Each fork of a pallet truck is a 6 mm deck with a wall under each long edge; this is the left wall. Measured from the heel and from the floor with the forks down, the deck's underside is at 79. The fork is 170 wide up to 1,055 and narrows to 86 at 1,125, where a 6 mm nose plate closes it down to 44. A 22 mm pin crosses both walls at 797, height 64, and loads each with 21 kN, mostly lengthwise. Around and behind that pin the deck is cut open for moving parts. A fork carries 1,000 kg spread over 1,200 mm. Nothing may hang lower than 10 above the floor, and hands touch the edges. The trucks need 400 a year.

I want the straight side and the narrowing tip in one piece, with no weld where the fork hits pallets. So the wall is laser cut from 10 mm S355 and bent once, by 31 degrees, at an inside radius of 20.

Its depth follows the load. From the heel it runs 48 deep. The pin's thrust alone makes 21,000 N / (10 x 48) = 44 MPa in the wall; bending adds to that, and the deck shares both. Toward the pin the lower edge drops to 12 above the floor, so the wall is 67 deep where the pin pushes and the deck is cut away. Behind that it climbs again to meet the nose plate at 44.

The 22 mm pin hole is finished after welding, in line with the opposite wall. There is also a 14 mm hole at 817, height 30. Long edges are brushed to 0.3 for hands, and the wall is powder coated with the fork.

CAD program (OpenSCAD, mm):

```openscad
// Left fork wall, as seen from the fork's tip.
//
// x runs toward the tip, with the heel at x = 515; y = 0 is the fork's middle; z is up from the floor, with the forks down.

$fn = 96;
eps = 0.01;

EDGE_BREAK = 0.3;  // long cut edges are broken by EDGE_BREAK; short ones are drawn square
FORK_W = 170;
FORK_TOP = 85;
FORK_DECK_T = 6;
FORK_WALL_T = 10;
FORK_UNDER = FORK_TOP - FORK_DECK_T;
WALL_X = 500;
WALL_T = 15;
LENGTH = 1640;
FORK_BOTTOM = 31;
HEEL = WALL_X + WALL_T;
TAPER_X = 1570;
TIP_W = 86;
TIP_Z = 44;
NOSE_T = 6;
ROCKER_PIN = [1312, 64];
ROD_PIN = [1332, 30];
PIN_D = 22;
ROD_PIN_D = 14;

TAPER = atan2((FORK_W - TIP_W) / 2, LENGTH - TAPER_X);
BEND_R = 20 + FORK_WALL_T;             // outer skin
BEND_REACH = BEND_R * tan(TAPER / 2);  // from the bend's corner to its tangent points
run = (LENGTH - NOSE_T - TAPER_X) / cos(TAPER);

// The lower edge, from the heel to the bend, as [x, z].
under = [
    [HEEL - 1, FORK_BOTTOM],
    [1160, FORK_BOTTOM],
    [1280, 12],
    [1437, 12],
    [TAPER_X - 10, 28]
];

// The modules below have the wall's outer skin at y = 0 and its inner skin at y = FORK_WALL_T.

// Section of the sheet, with its top edges broken.
module section() {
    polygon([
        [0, 0],
        [FORK_WALL_T, 0],
        [FORK_WALL_T, FORK_UNDER - EDGE_BREAK],
        [FORK_WALL_T - EDGE_BREAK, FORK_UNDER],
        [EDGE_BREAK, FORK_UNDER],
        [0, FORK_UNDER - EDGE_BREAK]
    ]);
}

module straight(length) {
    rotate([90, 0, 90]) linear_extrude(length) section();
}

module bent_sheet() {
    translate([HEEL, 0, 0])
        straight(TAPER_X - BEND_REACH - HEEL + eps);
    translate([TAPER_X - BEND_REACH, BEND_R, 0])
        rotate([0, 0, -90])
            rotate_extrude(angle = TAPER)
                translate([BEND_R, 0]) mirror([1, 0]) section();
    along_nose()
        translate([BEND_REACH - eps, 0, 0])
            straight(run - BEND_REACH + eps);
}

module along_nose() {
    translate([TAPER_X, 0, 0]) rotate([0, 0, TAPER]) children();
}

module both_skins() {
    children();
    translate([0, FORK_WALL_T, 0]) mirror([0, 1, 0]) children();
}

module break_corner() {
    polygon([
        [-eps, -eps],
        [EDGE_BREAK + eps, -eps],
        [-eps, EDGE_BREAK + eps]
    ]);
}

// Breaks the lower edges that run through points [x, z].
module break_under(points) {
    both_skins()
        for (i = [0 : len(points) - 2])
            hull()
                for (p = [points[i], points[i + 1]])
                    translate([p[0], 0, p[1]])
                        rotate([90, 0, 90])
                            linear_extrude(eps) break_corner();
}

module break_heel() {
    both_skins()
        translate([HEEL, 0, -1])
            linear_extrude(FORK_UNDER + 2) break_corner();
}

// A hole through the wall, with both rims broken.
module bore(d, at) {
    r = d / 2;
    translate([at[0], 0, at[1]])
        rotate([-90, 0, 0])
            rotate_extrude()
                polygon([
                    [0, -eps],
                    [r + EDGE_BREAK + eps, -eps],
                    [r, EDGE_BREAK],
                    [r, FORK_WALL_T - EDGE_BREAK],
                    [r + EDGE_BREAK + eps, FORK_WALL_T + eps],
                    [0, FORK_WALL_T + eps]
                ]);
}

module fork_wall() {
    difference() {
        bent_sheet();

        rotate([90, 0, 0])
            linear_extrude(2 * FORK_W, center = true)
                polygon(concat(under, [
                    [TAPER_X + 12, 28],
                    [TAPER_X + 12, -1],
                    [HEEL - 1, -1]
                ]));
        break_under(under);
        break_heel();

        along_nose() {
            rotate([90, 0, 0])
                linear_extrude(24, center = true)
                    polygon([
                        [0, -1],
                        [run + 1, -1],
                        [run + 1, TIP_Z],
                        [run, TIP_Z],
                        [10, 28],
                        [0, 28]
                    ]);
            break_under([[10, 28], [run, TIP_Z]]);
        }

        bore(PIN_D, ROCKER_PIN);
        bore(ROD_PIN_D, ROD_PIN);
    }
}

translate([0, -FORK_W / 2, 0]) fork_wall();
```
